The last gear wheel of a toy robot's dance drive turns a 2.5 mm steel shaft, on which it is pressed, at 25 rpm. A knurl under the wheel adds 0.1 mm to the shaft's diameter. A 12-tooth pinion of module 0.5, shifted +0.3 module, drives it from 13 mm above at 83 rpm, and an equal gear 13 mm below takes power off it. Behind the front bearing's face, the pinion's teeth run from 0.15 to 4.25 mm and the lower gear's from 0.15 to 4.05, where its round body begins, 7.5 mm across. The pinion's own large wheel, 20.7 mm across, turns from 4.25 to 6.25, and the rear bearing begins at 6.9. The worst input is 0.24 N m, of which 0.15 goes on through the shaft. It runs greased; 200,000 a year.

From 83 to 25 rpm is 3.33:1, so the wheel has 40 teeth. They are shifted −0.3 module, which keeps the 13 mm centres with the thickened pinion. Acetal is moulded to size and runs well against plastic.

The face width follows from the pinion's teeth, which see 0.24 / 0.010 = 24 N. With a form factor of about 0.33, a 2 mm face would put 73 MPa in them, above acetal's yield of about 65. At 3.6 mm it is 40 MPa, and 0.5 mm remains to the large wheel behind, and 0.3 mm to the lower gear's body.

The rear is cored out to a 1.8 mm web, so that the rim cools evenly and stays round. A hub reaches 3 mm further back and gives 6.6 mm of grip on the shaft's knurl, with a bore of 2.47 mm. The knurl bites in to carry the 0.15 N m, since a smooth press fit slackens as acetal creeps. The hub is only 4.4 mm across, because the large wheel's teeth pass 2.65 mm from the shaft's axis.

CAD program (CadQuery, mm):

```python
"""Crank wheel. The rim's back lies at z = 0 and z runs to the front, where the face at 3.6 turns 0.15 mm behind the front bearing's."""

import math
import cadquery as cq

DRAFT, BORE_DRAFT = 1, 0.8  # degrees
MODULE, PRESSURE_ANGLE, BACKLASH = 0.5, 20, 0.07
WHEEL = 40
SHIFT = -0.3  # in modules
SHAFT_D = 2.5
KNURL_FIT = 0.03
CRANK_WHEEL_T = 3.6
CRANK_HUB = 4.4


def polar(radius, degrees):
    return radius * math.cos(math.radians(degrees)), radius * math.sin(math.radians(degrees))


def teeth(count):
    """An involute gear's outline, with a gap on top. Shifted gears have round roots."""
    pitch, angle, shift = MODULE * count / 2, math.radians(PRESSURE_ANGLE), MODULE * SHIFT
    base, root, tip = pitch * math.cos(angle), pitch + shift - 1.25 * MODULE, pitch + shift + MODULE
    thick = math.pi * MODULE / 2 + 2 * shift * math.tan(angle) - BACKLASH

    def half(radius):
        roll = math.acos(min(base / radius, 1))
        return math.degrees(thick / (2 * pitch) + math.tan(angle) - angle - math.tan(roll) + roll)

    start, step = max(base, root), 360 / count
    mid = (start + tip) / 2
    outline = cq.Workplane("XY").moveTo(*polar(start, 90 + step / 2 - half(start)))
    for k in range(count):
        middle = 90 + step * (k + 1 / 2)
        outline = (
            outline.threePointArc(polar(mid, middle - half(mid)), polar(tip, middle - half(tip)))
            .lineTo(*polar(tip, middle + half(tip)))
            .threePointArc(polar(mid, middle + half(mid)), polar(start, middle + half(start)))
            .threePointArc(polar(root, middle + step / 2), polar(start, middle + step - half(start)))
        )
    return outline.close()


core = cq.Workplane("XY").circle((MODULE * WHEEL - 4.4) / 2).extrude(CRANK_WHEEL_T / 2, taper=DRAFT)
hub = (
    cq.Workplane("XY", origin=(0, 0, CRANK_WHEEL_T / 2))
    .workplane(invert=True)
    .circle(CRANK_HUB / 2)
    .extrude(CRANK_WHEEL_T / 2 + 3, taper=BORE_DRAFT)
)

result = (
    teeth(WHEEL)
    .extrude(CRANK_WHEEL_T)
    .cut(core)  # cored to a web
    .union(hub)
    .faces(">Z")
    .workplane(origin=(0, 0, 0))
    .hole(SHAFT_D - KNURL_FIT)
)
```
